- Holds the fixed lower end of the rod that keeps a robot's tool level.
- Datum: the shoulder axis where it crosses the arm's mid-plane; x to the rear, y to the far side, z up.
- Stands on a machined deck at z = -215, with M12 threads at x = 2 ± 42, y = 3 ± 46 and 10 mm dowel holes at x = 2, y = 3 ± 46.
- Carries a pivot pin at x = -115.8, z = -59.0, square to a face at y = 29. The pin has a 22 mm spigot, which enters 11.5 mm deep, set 0.2 mm off centre, and an M10 screw.
- The rod pulls or pushes in the plane y = 48 with up to 8 kN, at worst along a line that rises 49° to the rear.
- Also carries a cable clamp with an M8 foot at x = 61, z = -120, facing the near side at y = -17.
- Turning hubs stand at y = -99 and y = 105.
- Any give here tilts the tool.
- 300 a year.

Stiffness matters more than strength, because movement at the pin shows up as tilt at the tool. Ductile iron is stiff and casts into this leaning shape; 300 a year suits sand casting.

A web 46 mm thick rises from the foot and branches to the pin and to the cable clamp. Just above the foot it is 113 mm long. There 8 kN at a lever of 178 mm gives about 15 MPa. The rod runs 45 mm beside the web's middle, so its upright share of 6 kN adds 7 MPa by bending the web sideways, and 1 MPa directly: about 23 MPa in all, which is little for ductile iron.

The foot is 116 × 124 mm, and 20 mm thick under its screw heads. Four M12 screws hold it, and two 10 mm dowels fix its place, since a shift would change the level. It stays well inside the two hubs.

The pin stands on a 52 mm boss faced at y = 29. Its 22 mm seat is 12 mm deep with a blind M10 thread below. The pin can be turned on its eccentric spigot before tightening. A plain 9 mm hole lets the clamp be screwed on from the far side.

CAD program (build123d, mm):

```python
"""Levelling post."""

import functools
import math
from typing import NamedTuple
from build123d import *

UP = (0, 0, 1)
DOWN = (0, 0, -1)
REAR = (1, 0, 0)
FAR = (0, 1, 0)
NEAR = (0, -1, 0)
CENTRE = [(0, 0)]
PITCH = {3: 0.5, 4: 0.7, 5: 0.8, 6: 1, 8: 1.25, 10: 1.5, 12: 1.75, 16: 2, 20: 2.5}
TAP_DRILL = {3: 2.5, 4: 3.3, 5: 4.2, 6: 5, 8: 6.8, 10: 8.5, 12: 10.2, 16: 14, 20: 17.5}
CLEAR = {3: 3.4, 4: 4.5, 5: 5.5, 6: 6.6, 8: 9, 10: 11, 12: 13.5, 16: 17.5, 20: 22}
HEAD = {3: 5.5, 4: 7, 5: 8.5, 6: 10, 8: 13, 10: 16, 12: 18, 16: 24, 20: 30}


class Seat(NamedTuple):
    """A round machined face or bore, which rises from its floor. Inside `free` the casting is open; `lead` is the chamfer of a fitting bore."""
    floor: Plane
    d: float
    height: float
    free: float = 0
    lead: float = 0


class Holes(NamedTuple):
    """Like holes into a face: "plain", "flat" bottomed, "ream", "tap" (blind), "tap through" or "fine" (through, pitch 1). The cut begins `above` the face."""
    face: Plane
    spots: list
    d: float
    depth: float
    kind: str = "plain"
    above: float = 0


class Rims(NamedTuple):
    """Like edges of a cut face that a hand meets, broken at 45 degrees. `shape` is a diameter or a belt; `hand` is 1 round metal, -1 round a hollow."""
    face: Plane
    spots: list
    shape: float | list
    hand: int = 1


def polar(radius, angle, about=(0, 0)):
    return about[0] + radius * math.cos(math.radians(angle)), about[1] + radius * math.sin(math.radians(angle))


def corners(width, height):
    return [(sx * width / 2, sy * height / 2) for sx in (-1, 1) for sy in (-1, 1)]


def facing(way, x=0.0, y=0.0, z=0.0):
    """A plane through a point that looks one of the six ways."""
    return Plane((x, y, z), x_dir=FAR if way[0] else REAR, z_dir=way)


def side(way, y, at=(0, 0)):
    """A plane square to the arm's hinges, through the point (x, z)."""
    return facing(way, at[0], y, at[1])


def sunk(face, spots, size, grip, above, room=3):
    """Clearance holes whose screw heads bear on a spot face or counterbore at `face`, `room` larger than they are."""
    return [Holes(face, spots, HEAD[size] + room, 0, "flat", above), Holes(face, spots, CLEAR[size], grip + 1)]


SHOULDER = (-340, 850)
LOWER_LEVER = 130
LOWER_LEVER_ANGLE = 207
LOWER_PIN = polar(LOWER_LEVER, LOWER_LEVER_ANGLE)
STOCK, DRAFT = 3, 1.5  # of all castings
BREAK = 0.4  # chamfer on the cut edges that a hand meets
DECK_TOP = 632
POST_AT, POST_FOOT, POST_FOOT_THICK, POST_HALF = (-338, 3), (116, 124), 20, 23
POST_SCREWS, POST_DOWELS = corners(84, 92), [(0, -46), (0, 46)]
POST_CLAMP, POST_CLAMP_Y = polar(135, LOWER_LEVER_ANGLE + 90), -17
LEVER_THICK = 25
BELL_Y = 4
PIN_SEAT = 12
PIN_SEAT_D = 22
PIN_THROW = 0.2


def outline(points):
    """A face through corners, chamfered or rounded where they say so."""
    spots, path = [Vector(*p[:2]) for p in points], []
    for k, (point, here) in enumerate(zip(points, spots)):
        a, b = ((spots[j % len(spots)] - here).normalized() for j in (k - 1, k + 1))
        if len(point) == 2:
            path.append([here])
        elif point[2] > 0:
            path.append([here + a * point[2], here + b * point[2]])
        else:
            radius, half = -point[2], math.radians(a.get_angle(b)) / 2
            path.append([here + a * (radius / math.tan(half)), here + (a + b).normalized() * (radius / math.sin(half) - radius), here + b * (radius / math.tan(half))])
    return closed(path)


def belt(circles, grow=0.0):
    """The face inside a belt that runs round circles."""
    wheels = [(Vector(x, y), r + grow) for x, y, r in circles]
    leaves = [math.degrees(math.atan2((b - a).Y, (b - a).X) - math.acos((ra - rb) / (b - a).length)) for (a, ra), (b, rb) in zip(wheels, wheels[1:] + wheels[:1])]
    path = []
    for k, (centre, r) in enumerate(wheels):
        wrap = (leaves[k] - leaves[k - 1]) % math.copysign(360, r)
        path.append([centre + Vector(*polar(r, leaves[k - 1] + wrap * f)) for f in (0, 0.5, 1)])
    return closed(path)


def closed(path):
    edges = []
    for corner, following in zip(path, path[1:] + path[:1]):
        if len(corner) > 1:
            edges.append(Edge.make_line(*corner) if len(corner) == 2 else Edge.make_three_point_arc(*corner))
        edges.append(Edge.make_line(corner[-1], following[0]))
    face = Face(Wire(edges))
    return face if face.normal_at().Z > 0 else closed([corner[::-1] for corner in path[::-1]])


def oblong(width, height, radius, at=(0, 0)):
    """The belt of a rectangle with round corners."""
    return [(at[0] + sx * (width / 2 - radius), at[1] + sy * (height / 2 - radius), radius) for sx, sy in ((1, -1), (1, 1), (-1, 1), (-1, -1))]


def half_section(profile):
    return outline([(p[0] / 2, *p[1:]) for p in profile])


def turned(profile, at=Plane.XY):
    with BuildPart() as round_piece:
        revolve(Plane.XZ * half_section(profile), Axis.Z)
    return at * round_piece.solid()


def boss(d, z0, z1, edge=3):
    """The profile of a cast boss, d across at its top z1."""
    return [(0, z0), (d + 2 * (z1 - z0) * math.tan(math.radians(DRAFT)), z0), (d, z1, -edge), (0, z1)]


def prism(face, at, start, end):
    return Solid.extrude(at.offset(start) * face, at.z_dir * (end - start))


def slab(circles, at, start, end, edge=0.0):
    """A cast plate that narrows by the draft from start to end, where its edge is rounded."""
    with BuildPart() as plate:
        loft([at.offset(start) * belt(circles), at.offset(end) * belt(circles, -abs(end - start) * math.tan(math.radians(DRAFT)))], ruled=True)
        if edge:
            fillet(plate.faces().filter_by(GeomType.PLANE).sort_by(Axis(at.origin, at.z_dir * (end - start)))[-1].edges(), edge)
    return plate.solid()


def cheek(circles, y0, y1, edge=0.0):
    """A slab drawn in x and z, from y0 to y1."""
    return slab(circles, Plane.XZ, -y0, -y1, edge)


def drill_depth(holes):
    """How deep the drill cuts its full diameter."""
    return holes.depth + (3 * PITCH[holes.d] if holes.kind.startswith("tap") else 2 * (holes.kind == "ream"))


def places(holes, lift=0.0):
    return [Location(holes.face) * Pos(x, y, lift) for x, y in holes.spots]


def rim_outline(rims, clear):
    """The face inside a line that runs `clear` of the edge, on the side away from the metal."""
    return belt(rims.shape, rims.hand * clear) if isinstance(rims.shape, list) else Face(Wire.make_circle(rims.shape / 2 + rims.hand * clear))


def edge_break(rims):
    bevel = Solid.make_loft([Pos(0, 0, z) * rim_outline(rims, -BREAK - z).outer_wire() for z in (-2 * BREAK, BREAK)], ruled=True)
    return bevel if rims.hand < 0 else prism(rim_outline(rims, 3 * BREAK), Plane.XY, -2 * BREAK, BREAK) - bevel


def cuts(features):
    """The metal that seats, holes and broken edges take away."""
    solids = []
    for f in features:
        if isinstance(f, Rims):
            solids += [place * edge_break(f) for place in places(f)]
            continue
        if isinstance(f, Seat):
            mouth = [(f.d, f.height - f.lead), (f.d + 2 * f.lead + 1, f.height + 0.5), (0, f.height + 0.5)] if f.lead else [(f.d, f.height), (0, f.height)]
            solids.append(turned([(0, 0), (f.d, 0), *mouth], f.floor))
            continue
        deep, core = drill_depth(f), TAP_DRILL[f.d] if f.kind.startswith("tap") else round(f.d - 0.5, 1) if f.kind == "ream" else f.d
        full = f.depth + (2 * PITCH[f.d] if f.kind == "tap through" else 0)
        step = [(core, -full), (f.d, -full)] if core < f.d else []
        hole = turned([(0, -deep - 0.3 * core * (f.kind != "flat")), (core, -deep), *step, (f.d, f.above), (0, f.above)])
        solids += [place * hole for place in places(f)]
    return solids


def machined(casting, seats, holes, *flats):
    with BuildPart() as piece:
        add(casting)
        for cut in [*flats, *cuts(seats)]:
            add(cut, mode=Mode.SUBTRACT)
        add(cuts(holes), mode=Mode.SUBTRACT)
    return piece.part


POST_FACE = facing(UP, *POST_AT, DECK_TOP + 3)
POST_SOLE = facing(DOWN, POST_AT[0] - SHOULDER[0], POST_AT[1], POST_FACE.origin.Z - SHOULDER[1])
POST_TOP = facing(UP, *POST_SOLE.offset(-POST_FOOT_THICK).origin)


def pin_face(face):
    """The face on which a levelling pin stands, with x pointing away from the shoulder axis."""
    return Plane(face.origin, x_dir=face.origin - face.z_dir * face.origin.dot(face.z_dir), z_dir=face.z_dir)


def pin_seat(face):
    return Seat(Plane(Location(pin_face(face)) * Pos(PIN_THROW, 0, -PIN_SEAT)), PIN_SEAT_D, PIN_SEAT, 0, 0.5)


def pin_thread(face):
    return Holes(face.offset(-PIN_SEAT), CENTRE, 10, LEVER_THICK - PIN_SEAT + STOCK, "tap through")


POST_PIN = side(FAR, BELL_Y + LEVER_THICK, LOWER_PIN)
POST_SEATS = [Seat(POST_PIN, 70, 4), pin_seat(POST_PIN), Seat(side(NEAR, POST_CLAMP_Y, POST_CLAMP), 40, 4)]
POST_HOLES = [*sunk(POST_TOP, POST_SCREWS, 12, POST_FOOT_THICK, 6), Holes(POST_SOLE, POST_DOWELS, 10, POST_FOOT_THICK + 5, "ream"), pin_thread(POST_PIN)._replace(kind="tap"),
              Holes(side(FAR, POST_AT[1] + POST_HALF, POST_CLAMP), CENTRE, CLEAR[8], 50)]


@functools.cache
def post_casting():
    x, y, z = POST_SOLE.origin
    with BuildPart() as post:
        for way in (-1, 1):
            add(cheek(oblong(POST_FOOT[0], POST_FOOT_THICK + 2 * STOCK + 1, 4, (x, z + POST_FOOT_THICK / 2)), y, y + way * POST_FOOT[1] / 2))
            add(cheek([(x - 42, z + 16, 12), (x + 42, z + 16, 12), (*POST_CLAMP, 30), (*LOWER_PIN, 32), (x - 118, z + 50, -60)], y, y + way * POST_HALF, 4))
        add(turned(boss(52, -10, STOCK, 1), POST_PIN))
    return post.part


result = machined(post_casting(), [Seat(POST_SOLE, 176, 4), *POST_SEATS], POST_HOLES)
```
